This cover closes the left rear flank of a sweeping robot, round the drive wheel. x is from the centreline, y rearward from the frame's datum, z from the ground.

- It meets a front panel at y 94, a top cover at z 414 and a rear cover at x 215. The flank is 264 from the centreline at z 414 and leans out downward by 4.5°. The tail is at y 412, its corner radius 90.
- Frame face at x 218, with M4 threads at (y, z) (160, 370), (300, 370), (280, 184).
- Wheel: 170 diameter, centre (176, 85), outermost at x 284.
- A brake-release tab, 16 high at z 162.5, ends at x 246. It moves from y 377 to 392. Fingers must reach it, but nothing may catch on it.
- A 16 mm charging socket at (170, 274) must lie sunk.
- A loudspeaker plays into the space behind it.
- 3,000 a year.

PC-ABS takes the knocks of a flank, and the cover is moulded with 3 walls and drawn sideways. Every recess therefore opens outward.

At the top of the tyre the bare flank would lie at x 283, about level with the tyre's face at 284. So a fender bulges to x 300 and stands 16 proud of the tyre. The arch has a radius of 95, 10 more than the tyre. Three drafted wells run down to the frame's face, so short screws clamp plastic on steel and not a hollow skin.

The brake tab lies in a pocket with its floor at x 226, 32 high and open to the tail for a finger. The tab stands 20 off the floor, yet stays inside the rounded corner at both ends of its stroke. It comes through a slot of 22 × 20.

The socket sits in a scoop of 104 × 46 with its floor at x 281, 19 under the fender's face. Eleven slanted louvres let the loudspeaker's sound out.

CAD program (build123d, mm):

```python
"""Left wheel cover."""

import functools
import math
from build123d import *

WALL = 3
SEAM_Z = 414
SILL_Z = 40
SEAM_GAP = 0.6
HULL_X, HULL_LEAN = 264, 4.5  # half width at the seam; the flanks spread downward
HULL_WAIST_Y = -150  # where the round front runs into the flat flanks
TAIL_Y, TAIL_R = 412, 90
HULL_ROWS = [(25, -360, 4), (190, -360, 4), (265, -359.5, 4.3), (280, -358.5, 4.3), (295, -357.4, 3.9), (310, -356.2, 3.4), (325, -355, 3.2), (460, -344.4, 3.2)]  # z, front y, fullness of the shoulders
APRON_Y, APRON_Z, APRON_TILT = -270, 173.5, 7  # the bumper's top edge, between its two lobes
APRON_R, APRON_DIP, APRON_H, APRON_EDGE = 116, 10, 42, 56
SKIRT_DROP = 53
FENDER_X, FENDER_EDGE = 300, 36
FENDER = [(-125, -80), (104, 322), (312, 322), (338, -80)]  # y, z
PANEL_SEAM_Y = 94
WELL_D, WELL_WALL = 10, 2  # screw wells of the covers
PANEL_WELLS = [(-225, 330), (-165, 245), (-40, 383), (20, 228), (80, 274)]  # y, z
COVER_WELLS = [(160, 370), (300, 370), (280, 184)]  # y, z
LOUVRES = [(y, 225) for y in range(130, 231, 10)]  # y, z
SCOOP_AT, SCOOP_X = (150, 274), 281  # recess for the hand charger's socket
BRUSH_X = 170
PLATE_T = 3
FRAME_X = 215
FRAME_OUT = FRAME_X + PLATE_T
WHEEL_Y, WHEEL_D = 176, 170
AXLE_Z = WHEEL_D / 2
RELEASE_TRAVEL = 12
LINK_Z = 162.5
LINK_W = 16
LINK_END_Y = 380
POCKET_X = 226
POCKET_Y = 354
POCKET_H = 32
BASE = (Align.CENTER, Align.CENTER, Align.MIN)
SIDES = (1, -1)  # left, right


def sin(degrees):
    return math.sin(math.radians(degrees))


def cos(degrees):
    return math.cos(math.radians(degrees))


def tan(degrees):
    return math.tan(math.radians(degrees))


def flank(x):
    """Sketches in y, z; the normal is +x."""
    return Plane.YZ.offset(x)


def both_sides(half):
    """A whole outline from its +x half."""
    return [*half, *[(-p[0], *p[1:]) for p in reversed(half)]]


def outline(plane, points, radius=0):
    """A polygon with rounded corners; a third number gives a corner its own radius."""
    flat = [p[:2] for p in points]
    clockwise = sum(a[0] * b[1] - a[1] * b[0] for a, b in zip(flat, flat[1:] + flat[:1])) < 0
    with BuildSketch(plane) as sketch:
        Polygon(*(flat[::-1] if clockwise else flat), align=None)
        for p in points:
            if r := (p[2] if len(p) > 2 else radius):
                fillet(sketch.vertices().sort_by_distance((*p[:2], 0))[0], r)
    return sketch.sketch


def discs(plane, centres, diameter):
    with BuildSketch(plane) as sketch:
        with Locations(*centres):
            Circle(diameter / 2)
    return sketch.sketch


def panes(plane, centres, length, width, radius, turn=0):
    """Rounded rectangles; slots if the radius is half the narrow side."""
    with BuildSketch(plane) as sketch:
        with Locations(*centres):
            if 2 * radius < min(length, width):
                RectangleRounded(length, width, radius, rotation=turn)
            else:
                SlotOverall(max(length, width), min(length, width), rotation=turn + 90 * (width > length))
    return sketch.sketch


def drill(plane, centres, diameter, depth):
    """Holes in the piece being built, to this depth on both sides of the plane."""
    extrude(discs(plane, centres, diameter), depth, both=True, mode=Mode.SUBTRACT)


def cones(plane, centres, diameter, height, draft, mode=Mode.ADD):
    """Drafted bosses or cored holes that start on the plane and widen along its normal."""
    with Locations(*[plane.location * Pos(*c) for c in centres]):
        Cone(diameter / 2, diameter / 2 + height * tan(draft), height, align=BASE, mode=mode)


def block(x, y, z, mode=Mode.ADD):
    """A box between pairs of coordinates."""
    with Locations(tuple(sum(pair) / 2 for pair in (x, y, z))):
        Box(*[abs(pair[1] - pair[0]) for pair in (x, y, z)], mode=mode)


def hull_row(z):
    """Half width, front y and fullness of the hull at a height."""
    low, high = next(((a, b) for a, b in zip(HULL_ROWS, HULL_ROWS[1:]) if z <= b[0]), HULL_ROWS[-2:])
    share = (z - low[0]) / (high[0] - low[0])
    return HULL_X + (SEAM_Z - z) * tan(HULL_LEAN), *(a + (b - a) * share for a, b in zip(low[1:], high[1:]))


def hull_point(z, turn):
    """A point of the round front: turn is 0 at the left flank, 90 at the nose and 180 at the right flank."""
    half, front, full = hull_row(z)
    share = min(max((min(turn, 180 - turn) - 28) / 28, 0), 1)  # the shoulders fade toward the flanks
    full += (HULL_ROWS[-1][2] - full) * cos(90 * share) ** 2
    reach = (abs(cos(turn)) ** full + abs(sin(turn)) ** full) ** (-1 / full)
    return Vector(half * reach * cos(turn), HULL_WAIST_Y + (front - HULL_WAIST_Y) * reach * sin(turn), z)


def hull_normal(z, turn):
    return (hull_point(z + 7, turn) - hull_point(z - 7, turn)).cross(hull_point(z, turn + 0.5) - hull_point(z, turn - 0.5)).normalized()


def plan(front, inset):
    """A level section: a spline through the front points, flat flanks and a tail with round corners."""
    x, z, r, y = front[0].X, front[0].Z, TAIL_R - inset, TAIL_Y - inset
    step = (front[1] - front[0]).length
    tail = lambda s: Edge.make_three_point_arc((s * x, y - r, z), (s * (x - r + r * cos(45)), y - r + r * sin(45), z), (s * (x - r), y, z))
    nose = Edge.make_spline(front, [Vector(0, -step, 0), Vector(0, step, 0)], parameters=list(range(len(front))), scale=False)
    return Wire([nose, Edge.make_line(front[-1], (-x, y - r, z)), tail(-1), Edge.make_line((r - x, y, z), (x - r, y, z)), tail(1), Edge.make_line((x, y - r, z), front[0])])


FRONT_TURNS = [k * 7.5 for k in range(25)]


@functools.cache
def hull(depth):
    def inward(z, turn):
        n = hull_normal(z, turn)
        return hull_point(z, turn) - Vector(n.X, n.Y) * (depth / (n.X**2 + n.Y**2))

    return Solid.make_loft([plan([inward(z, turn) for turn in FRONT_TURNS], depth) for z in range(HULL_ROWS[0][0], HULL_ROWS[-1][0] + 1, 15)])


APRON = Plane((0, APRON_Y, APRON_Z), x_dir=(1, 0, 0), z_dir=(0, -sin(APRON_TILT), cos(APRON_TILT)))


def apron_line(r, wrap):
    """Two lobes round the brushes, and the shallow hollow between them; wrap: how far round each lobe it runs."""
    hollow = (BRUSH_X**2 + (APRON_R - APRON_DIP) ** 2 - APRON_R**2) / (2 * APRON_DIP)
    start = -math.degrees(math.asin(BRUSH_X / (hollow + APRON_R)))
    lobe = lambda s, a: (s * (BRUSH_X + r * sin(a)), -r * cos(a))
    return Wire([Edge.make_three_point_arc(lobe(-1, wrap), lobe(-1, 45), lobe(-1, start)),
                 Edge.make_three_point_arc(lobe(-1, start), (0, APRON_DIP - r), lobe(1, start)),
                 Edge.make_three_point_arc(lobe(1, start), lobe(1, 45), lobe(1, wrap))])


@functools.cache
def apron(depth):
    line = apron_line(APRON_R - depth, 100)
    end = line.vertices().sort_by(Axis.X)[-1]
    with BuildPart() as body:
        with BuildSketch(APRON.offset(-SKIRT_DROP - 10)):
            with BuildLine():
                add(line)
                Polyline(*both_sides([(end.X, end.Y), (end.X - 150 * sin(10), end.Y + 150 * cos(10))]))
            make_face()
        extrude(amount=SKIRT_DROP + 10 + APRON_H - depth, dir=APRON.z_dir)
        fillet(body.faces().sort_by(Axis(APRON.origin, APRON.z_dir))[-1].edges().sort_by(Axis.Y)[:-1], APRON_EDGE - depth)
    return body.part


@functools.cache
def fender(depth):
    with BuildPart() as body:
        with BuildSketch(flank(FRAME_OUT + 10)):
            add(outline(Plane.XY, FENDER, 60))
            if depth:
                offset(amount=-depth)
        extrude(amount=FENDER_X - depth - FRAME_OUT - 10)
        fillet(body.faces().sort_by(Axis.X)[-1].edges(), FENDER_EDGE - depth)
    return body.part


def wells(plane, centres, depth, height):
    """Sinks screw wells into the body being built; their floors' backs lie on the plane."""
    more = WELL_WALL * depth / WALL
    cones(plane.offset(WELL_WALL - more), centres, WELL_D + 2 * more, height, 1.5, Mode.SUBTRACT)


@functools.cache
def side_body(depth, scoop=False):
    with BuildPart() as body:
        if scoop:
            add(side_body(depth))
            extrude(panes(flank(FENDER_X + 1), [SCOOP_AT], 104 + 2 * depth, 46 + 2 * depth, 16 + depth), SCOOP_X - depth - FENDER_X - 1, taper=15, mode=Mode.SUBTRACT)
        else:
            add(hull(depth))
            add(apron(depth))
            add(fender(depth))
            block((FRAME_X - 5 - depth, 320), (-305 - depth, 440), (SILL_Z - 5 - depth, SEAM_Z + 10 + depth), Mode.INTERSECT)
            wells(flank(FRAME_OUT), PANEL_WELLS + COVER_WELLS, depth, 90)
    return body.part


def arched(points):
    with BuildSketch(flank(FRAME_X)) as sketch:
        add(outline(Plane.XY, points))
        with Locations((WHEEL_Y, AXLE_Z - 50)):
            SlotCenterToCenter(100, WHEEL_D + 20, rotation=90, mode=Mode.SUBTRACT)  # wheel arch
    return sketch.sketch


def wheel_cover_outline():
    return arched([(PANEL_SEAM_Y + SEAM_GAP, SILL_Z), (430, SILL_Z), (430, SEAM_Z), (PANEL_SEAM_Y + SEAM_GAP, SEAM_Z)])


def wheel_cover_body(depth, scoop):
    with BuildPart() as body:
        add(side_body(depth, scoop))
        extrude(panes(flank(POCKET_X - depth), [(TAIL_Y, LINK_Z)], 2 * (TAIL_Y - POCKET_Y + depth), POCKET_H + 2 * depth, 8 + depth), FENDER_X - POCKET_X, taper=-2, mode=Mode.SUBTRACT)
    return body.part


def across(way, x, y, z):
    """z along the robot's width, y up."""
    return Plane((x, y, z), x_dir=(0, way, 0), z_dir=(way, 0, 0)).location


def inward(x, *centres):
    return [across(-s, s * x, *c) for s in SIDES for c in centres]


scoop = True

with BuildPart() as cover:
    extrude(wheel_cover_outline(), 100)
    add(wheel_cover_body(0, scoop), mode=Mode.INTERSECT)
    add(wheel_cover_body(WALL, scoop), mode=Mode.SUBTRACT)
    drill(flank(FRAME_OUT), COVER_WELLS, 4.8, 3)
    extrude(panes(flank(FENDER_X), LOUVRES, 4, 36, 2, -30), 5, both=True, mode=Mode.SUBTRACT)  # for the loudspeaker
    extrude(panes(flank(POCKET_X), [(LINK_END_Y - PLATE_T + RELEASE_TRAVEL / 2, LINK_Z)], RELEASE_TRAVEL + 10, LINK_W + 4, 2), -WALL, mode=Mode.SUBTRACT)  # for the release link's tab
    if scoop:
        drill(flank(SCOOP_X), [(SCOOP_AT[0] + 20, SCOOP_AT[1])], 16.2, 5)  # GX16 socket

result = cover.part
```
